- Holds the track roller that keeps a press brake's sheet support upright. The support hangs on a rail, and the roller leans on the bed 320 below it.
- Datum: the roller's vertical axis, at the middle of the roller.
- The roller is 40 in diameter and 20 high. Its M12 stud points up, from 10 to 40.
- In front, the support's back plate has its rear face 86 from the axis.
- Behind, the bed's track touches the roller 20 from the axis and reaches up to 23. Above it the bed's face lies 24 from the axis. The part must not rub on either as the support slides.
- With 100 kg at the arm's tip and the support's own weight, the roller is pushed toward the back plate with 3.2 kN.
- Yearly need: 40.

The push runs from the roller straight toward the back plate, so a solid bar between them does the job. I saw 50 x 40 flat bar of S235 to 100 long. Three tapped holes finish it, with no milling.

Of the length, 86 bridge the gap to the plate. The other 14 lie behind the stud and leave 8 mm of steel beside its thread. The end stays 6 short of the track, so only the roller touches.

The block stands on top of the roller and is 40 high, enough for all 30 mm of the stud's thread.

The push acts 30 below the block's middle, which is 10 below its lower edge, so it tries to tip the block off the plate. Two M8 screws at mid-height, 20 above that edge, hold it with 3.2 × 10 / 20 = 1.6 kN, or 0.8 kN each. They stand 30 apart.

The part in OpenSCAD (millimetres):

```openscad
// Roller block.
// Holds the roller that bears on the bed's track.
// The origin lies on the roller's axis at the block's mid-height, 30 above the middle of the roller

$fn = 96;

eps = 0.01;

BED_T = 100;
BED_FACE = -BED_T / 2;
TRACK_YS = [BED_FACE - 4, BED_FACE + 8];
SUPPORT_T = 15;
BACK_PLATE_Y = -175;
ROLLER_D = 40;
ROLLER_SCREWS = [0, 30];
ROLLER_Y = TRACK_YS[0] - ROLLER_D / 2;

// The block's mounting face, measured from the roller's axis
face = BACK_PLATE_Y + SUPPORT_T - ROLLER_Y;
size = [50, 14 - face, 40];

module roller_block() {
    difference() {
        translate([-size.x / 2, face, -size.z / 2])
            cube(size);

        // Tapped holes are drawn at their major diameter
        for (x = ROLLER_SCREWS)
            translate([x - (ROLLER_SCREWS[0] + ROLLER_SCREWS[1]) / 2, face - eps, 0])
                rotate([-90, 0, 0])
                    cylinder(d = 8, h = 20 + eps);

        cylinder(d = 12, h = size.z + 2 * eps, center = true);
    }
}

roller_block();
```
